A servo inside a drone's fin turns the rudder through a pushrod, and this part is the lever on the rudder. Taking the hinge axis as datum, the rod's ball joint lies 3.5 mm behind it and 15 mm to the side, toward the rudder's far face. The ball is 6 mm wide and bored for an M3 screw, which a key must reach from outside. The rod pushes and pulls with up to 200 N, and the rudder swings 25° each way. The rudder is a hollow nylon shell with a solid zone for this part; it is about 16 mm thick 11 mm behind the hinge and 12 mm thick 35 mm behind it, and its far face lies 14.6 and 12.6 mm to the side of the hinge axis there. Ahead of this part the rudder's nose has a slot for the lever, 13.2 mm wide and central on the ball, which runs from the far face to 3.9 mm from the axis. One is needed for each aircraft, 40 a year.

With the ball on one side of a single blade, 200 N would act 4.75 mm off the blade's middle and twist it. So the horn is a fork, with a cheek on each side of the ball, and the load passes straight down the middle.

The cheeks are 3.35 mm thick and 6.3 mm apart. The screw presses on them with 200 / (2 × 3.35 × 3) = 10 MPa. An 8 mm boss round each 3.2 mm hole leaves 2.4 mm of nylon beside it, which sees about 6 MPa. A printed gap can come out 0.2 mm too narrow, and one of just 6 mm would then not take the ball. So it has 0.3 mm of play, of which the narrowest print keeps 0.1 mm; the screw closes what play is left. The play is taken from the cheeks' inner faces, as the rudder's slot leaves only 0.1 mm outside each.

The root is a block 24 mm square in plan that goes right through the rudder from face to face, 11 to 35 mm behind the hinge. It is bonded on all four sides, though at the front only round the slot, so the rod's force reaches both skins.

The block tapers with the rudder and the cheeks are set to one side of it. Printing from nylon powder makes that shape directly, in the rudder's own material, so both grow alike with heat.

CAD program (build123d, mm):

```python
"""Rudder horn. A fork, which takes the rod's 200 N in line. Its screw lies in the bevelled gap between fin and rudder, where a key reaches it.
X runs along the hinge axis from the middle of the root, with the ball at 4.75; Y points aft, and -Z toward the rudder's far face."""

import functools
import math
from dataclasses import dataclass
from build123d import *

SKIRT = 3  # the forming tools run this far past the parting
TAIL_ROOT_X = 68
TRAIL_T = 2.2
TIP_DRAFT, TIP_BEVEL = 3, 2.5
HINGE_R = 2.2
HINGE_REACH = 16
HINGE_GAP = 1.2
FRAME_X = (-52, 18)
FRAME_Y = (-23, 41)
FRAME_Z = (-9.5, 7.5)
BALL_W = 6
BLADE_T = 3.5
HORN_W = 24
HIGH = (Align.CENTER, Align.CENTER, Align.MAX)


def spline(points):
    return Edge.make_spline(points, parameters=list(range(len(points))))


def lines(*corners):
    return [Edge.make_line(a, b) for a, b in zip(corners, corners[1:])]


@dataclass(frozen=True)
class Panel:
    """A flying surface in its own frame: X span, Y chord, Z up from the chord plane. NACA four-digit sections; it tapers from the root, or from the kink."""
    root: float
    tip: float
    lead: tuple
    trail: tuple
    thick: float
    camber: float
    corner: float
    rake: float = 0
    kink: float = 0

    def edges(self, x):
        f = max(x - self.kink, 0) / (self.tip - self.kink) if self.kink else (x - self.root) / (self.tip - self.root)
        return [a + f * (b - a) for a, b in (self.lead, self.trail)]

    def point(self, x, u, inset=0.0):
        """u runs from the lower trailing edge (-1) round the nose (0) to the upper one (1)."""
        y0, y1 = self.edges(x)

        def on(u):
            s, way = u * u, math.copysign(1, u)
            half = 5 * self.thick * (0.2969 * abs(u) - 0.126 * s - 0.3516 * s**2 + 0.2843 * s**3 - 0.1036 * s**4)
            mean = self.camber * ((0.8 * s - s * s) / 0.16 if s < 0.4 else (0.2 + 0.8 * s - s * s) / 0.36)
            return Vector(x, y0 + s * (y1 - y0), (mean + way * half) * (y1 - y0) + way * s * TRAIL_T / 2)
        along = (on(u + 1e-4) - on(u - 1e-4)).normalized()
        return on(u) + Vector(0, along.Z, -along.Y) * inset

    def height(self, x, y, side, inset=0.0):
        y0, y1 = self.edges(x)
        return self.point(x, side * math.sqrt((y - y0) / (y1 - y0))).Z - side * inset

    def section(self, x, inset=0.0):
        points = [self.point(x, k / 14, inset) for k in range(-14, 15)]
        return Wire([spline(points), *lines(points[-1], points[0])])

    def profile(self, x, inset=0.0):
        """The section laid flat: chord along X, height along Y."""
        return Plane.YZ.offset(x).to_local_coords(Face(self.section(x, inset)))

    def core(self, x, inset, y0, y1):
        """The part of the profile between two chord stations, under a thicker wall."""
        top, bottom = ([Vector(y, self.height(x, y, side, inset)) for y in (y0 + (y1 - y0) * (k / 10)**1.5 for k in range(11))] for side in (1, -1))
        return Face(Wire([spline(bottom), *lines(bottom[-1], top[-1]), spline(top[::-1]), *lines(top[0], bottom[0])]))

    def half_section(self, x, side, inset):
        points = [self.point(x, side * k / 14, inset) for k in range(15)]
        floor = -side * SKIRT * bool(inset)
        points[0] = Vector(x, points[0].Y - 0.1 * bool(inset), floor)
        points[-1] += Vector(0, -inset - 0.1, 0) if inset else Vector(0, -0.8, 0.1 * side)
        edge = [Vector(x, points[-1].Y + 0.15, floor)] if inset else [points[-1] + Vector(0, 0.7, -0.8 * side), Vector(x, points[-1].Y + 0.7, 0)]
        return Wire([spline(points), *lines(points[-1], *edge, points[0])])

    @functools.cache
    def half(self, side, x0, x1, inset=0.0):
        """What lies on one side of the chord plane; with inset, the room under the skin. The tip is cut flat, with a round front corner and a bevelled edge."""
        past = 20 * bool(inset)
        stations = [x0 - past, *[self.kink] * (x0 - past < self.kink < x1), x1 + (past if x1 < self.tip else 30)]
        blank = Solid.make_loft([self.half_section(x, side, inset) for x in stations], True)
        if x1 < self.tip:
            return blank
        (a, b), x = self.edges(self.tip), self.tip
        with BuildSketch(Plane.XY.offset(-side * 5), mode=Mode.PRIVATE) as plan:
            Polygon((x0 - 60, self.edges(x0 - 60)[0] - 4), (x + 0.3, a - 4), (x + 0.3 - self.rake * (b - a + 64), b + 60), (x0 - 60, b + 160), align=None)
            fillet(plan.vertices().sort_by_distance((x, a, 0))[0], self.corner)
            arc = plan.edges().filter_by(GeomType.CIRCLE)[0]
            if inset:
                offset(amount=-inset, kind=Kind.INTERSECTION)
        face = plan.sketch.face() if side > 0 else -plan.sketch.face()
        return (blank & Solid.extrude_taper(face, (0, 0, side * 50), TIP_DRAFT)).cut(self.bevel(arc, side, inset)).solid()

    def bevel(self, arc, side, inset):
        """What is taken off the edge between a face and the tip."""
        rim = [(p, (p - arc.arc_center).normalized()) for p in sorted((arc @ (k / 6) for k in range(7)), key=lambda p: p.Y)]
        (last, out), up, wires = rim[-1], Vector(0, 0, side), []
        rim += [(last + Vector(-self.rake, 1) * (self.edges(self.tip)[1] + 6 - last.Y) * k / 12, out) for k in range(1, 13)]
        for p, out in rim:
            high = 0
            for _ in range(4):
                q = p - out * (TIP_BEVEL + (high + 5) * math.tan(math.radians(TIP_DRAFT)))
                y0, y1 = self.edges(q.X)
                high = side * self.height(q.X, min(max(q.Y, y0 + 6), y1), side)
            start = Vector(q.X, q.Y, side * high) - (out + up) * inset * 0.7
            wires.append(Wire.make_polygon([start - (out - up) * 3, start + (out - up) * 6, start + out * 6 + up * 3]))
        return Solid.make_loft(wires, True)


TAILPLANE = Panel(TAIL_ROOT_X, 477, (1592, 1664), (1843, 1843), 0.11, 0, 35)
FIN = Panel(400, 760, (1462, 1636), (1808, 1877), 0.09, 0, 50, rake=0.085)
TAILPLANE_AT = Location((0, 0, 327))
FIN_AT = Location(Plane((0, 0, 0), (0, 0, 1), (-1, 0, 0)))


@dataclass(frozen=True)
class Control:
    """A control surface, hinged in the upper face of its panel. Its frame: X along the hinge from the inner end, Y aft."""
    panel: Panel
    at: Location
    span: tuple
    line: tuple
    hinges: tuple  # those that locate it
    horn: float  # along the hinge to the pushrod
    plug: tuple  # the horn's root, behind the hinge
    lever: float
    arm: float
    reach: float  # from the hinge to the servo's shaft
    lid: int  # the face that the servo's lid lies in
    throw: float
    skew: float = 0
    back: float = 0  # the horn's ball lies this far behind the hinge
    floating: tuple = ()  # the hinges with end float

    @functools.cached_property
    def frame(self):
        ends = [Vector(x, y) for x, y in zip(self.span, self.line)]
        a, b = [p + Vector(0, 0, self.panel.height(p.X, p.Y, 1, HINGE_R)) for p in (ends[0] + (ends[1] - ends[0]) * f for f in (0.15, 0.85))]
        way = (b - a).normalized()
        return Location(Plane(a - (b - a) * 0.15 / 0.7, way, Vector(0, 0, 1) - way * way.Z))

    @functools.cached_property
    def length(self):
        return math.dist(*zip(self.span, self.line))

    def skin(self, x, y, side, inset=0.0):
        """Height of the panel's face in the hinge's frame."""
        p = (self.frame * Pos(x, y, 0)).position
        return (self.frame.inverse() * Pos(p.X, p.Y, self.panel.height(p.X, p.Y, side, inset))).position.Z

    def slope(self, x, y0, y1, side):
        return math.degrees(math.atan2(self.skin(x, y1, side) - self.skin(x, y0, side), y1 - y0))

    def leaves_at(self, stations):
        return [Location((x, 0, 0), (self.slope(x, -HINGE_REACH, HINGE_REACH, 1), 0, 0)) for x in stations]

    @functools.cached_property
    def leaves(self):
        return self.leaves_at(self.hinges + self.floating)

    @functools.cached_property
    def bay(self):
        """The servo's frame: X along its shaft, from the plane of the pushrod; the lid toward -Z."""
        x, ends = self.horn + sum(FRAME_X) / 2, sorted(-self.reach - self.lid * y for y in FRAME_Y)
        tilt, middle = self.slope(x, *ends, self.lid), sum(ends) / 2
        z = self.skin(x, middle, self.lid, -FRAME_Z[0]) - math.tan(math.radians(tilt)) * (middle + self.reach)
        return Location((self.horn, -self.reach, z), (tilt + 90 * (self.lid + 1), 0, 0))

    @functools.cached_property
    def pins(self):
        """The two ends of the pushrod, each with Y toward the other."""
        a, b = self.bay.position - Vector(0, 0, self.arm), Vector(self.horn, self.back, -self.lever)
        tilt = math.degrees(math.atan2(b.Z - a.Z, b.Y - a.Y))
        return Location(a, (tilt, 0, 0)), Location(b, (tilt + 180, 0, 0))

    @property
    def rod(self):
        return self.reach + math.ceil(self.back) - 24

    def outline(self, inset=0.0, front=-HINGE_GAP, back=150):
        return [(inset + self.skew * front, front), (self.length - inset + self.skew * front, front), (self.length - inset + self.skew * back, back), (inset + self.skew * back, back)]


ELEVATOR = Control(TAILPLANE, TAILPLANE_AT, (TAIL_ROOT_X - 0.5, 402), (1778, 1778), (150, 305), 66, (14, 34), 26, 20, 62, -1, 25)
RUDDER = Control(FIN, FIN_AT, (384, 690), (1719, 1775), (33, 146), 99, (11, 35), 15, 12, 120, 1, 25, 0.085, 3.5, floating=(270,))  # its pushrod runs inside the fin to a ball in the bevelled gap


def drill(places, d, depth=200, both=True):
    """Holes along Z of each place, in the piece being built; without both, blind toward -Z."""
    with Locations(*places):
        Cylinder(d / 2, depth, align=Align.CENTER if both else HIGH, mode=Mode.SUBTRACT)


def along_span(x, place):
    return Location(Plane((x, *place), (0, 1, 0), (1, 0, 0)))


def across(x, points, width):
    """A prism along X, from a side outline in Y and Z."""
    return Solid.extrude(Face(Wire.make_polygon([(x - width / 2, y, z) for y, z in points])), (width, 0, 0))


def horn_x(control):
    return control.horn - BALL_W / 2 - BLADE_T / 2


def horn_root(control, grow=0.0):
    """The horn's square root in the surface. On the elevator it stops under the upper skin."""
    x, (y0, y1) = horn_x(control), control.plug
    sunk = 1.6 - grow if control is ELEVATOR else -0.1 - 20 * grow
    return [(y0 - grow, control.skin(x, y0, -1, -0.1 - 20 * grow)), (y1 + grow, control.skin(x, y1, -1, -0.1 - 20 * grow)), (y1 + grow, control.skin(x, y1, 1, sunk)), (y0 - grow, control.skin(x, y0, 1, sunk))]


FORK_W, FORK_TOP = BALL_W + 2 * BLADE_T, -4
FORK_PLAY = 0.3  # play of the ball between the printed cheeks, taken from their inner faces; the rudder's slot fits the outer ones
CHEEK_T = BLADE_T - FORK_PLAY / 2

(y0, y1), root, (y, z) = RUDDER.plug, horn_root(RUDDER), (RUDDER.back, -RUDDER.lever)
cheek = [(y + 0.8, z - 3.8), (y1 - 6, root[1][1] - 0.7), (y1 - 6, FORK_TOP), (y + 3, FORK_TOP), (y - 3.3, z + 2)]
with BuildPart() as part:
    add(across(0, root, HORN_W))
    for x in (-FORK_PLAY / 4, FORK_W - BLADE_T + FORK_PLAY / 4):
        add(across(x, cheek, CHEEK_T))
        with Locations(along_span(x, (y, z))):
            Cylinder(4, CHEEK_T)
    drill([along_span(0, (y, z))], 3.2)

result = part.part
```
